Two camera hoods screw into the front of a block in a rover's nose. The joints need a roof that keeps falling sand and direct sun off them. Measure forward from the wall behind the block, and sideways from the middle.

1. The block's top is flat, 95 mm wide, and runs from 0 to 37 mm.
2. It has two M3 threads, 4.5 mm deep, at 27 mm forward and 17 mm to each side.
3. The hoods start at 37 mm, and their tops lie 0.5 mm below the block's top.
4. The turned edges of a lid leave 96 mm of free width.
5. The roof must reach at least 4 mm past the joint.
6. It carries no load but its own weight, shaken at 15 g.

We build two rovers a year, with one roof each.

This is a flat cover, so I laser-cut it from 1.5 mm aluminium 5052-H32 and tumble off the burr. Nothing needs bending, and sheet of this thickness is stiff enough for a 6 mm overhang.

The plate is 95 mm wide, like the block, and keeps 0.5 mm from the lid's edge on each side. It starts 0.5 mm in front of the wall, so that it never holds the block off its seat. It ends at 43 mm, 6 mm past the joint with the hoods.

Two 3.4 mm holes take M3 button screws. With 1.5 mm of sheet under the head, a 5 mm screw enters the thread by 3.5 mm and stays short of its end. The outer corners are rounded to 1.5 mm. A slot of 66 × 3 mm runs across the plate behind the screws.

The model, in build123d:

```python
"""Lintel. Forward is -Y: the wall behind the block stands at Y = -204, and the block's top is at Z = 0."""

from build123d import *

MEMBER_Y = 204
CLEAR = {2: 2.2, 3: 3.4, 4: 4.5}
SHEET = 1.5
LEAD_IN = 0.5
BRACKET, PLATE_CORNER = (95, 37), 1.5
LINTEL_Y, LINTEL_SLOT, LINTEL_SLOT_Y, LINTEL_SCREWS, LINTEL_SCREW_Y = 247, (66, 3), 222, (-17, 17), 231
CUT = Mode.SUBTRACT

with BuildPart() as lintel:
    with BuildSketch():
        with Locations((0, -LINTEL_Y)):
            RectangleRounded(BRACKET[0], LINTEL_Y - MEMBER_Y - LEAD_IN, PLATE_CORNER, align=(Align.CENTER, Align.MIN))
        with Locations((0, -LINTEL_SLOT_Y)):
            SlotOverall(*LINTEL_SLOT, mode=CUT)
        with Locations(*[(x, -LINTEL_SCREW_Y) for x in LINTEL_SCREWS]):
            Circle(CLEAR[3] / 2, mode=CUT)
    extrude(amount=SHEET)

result = lintel.part
```
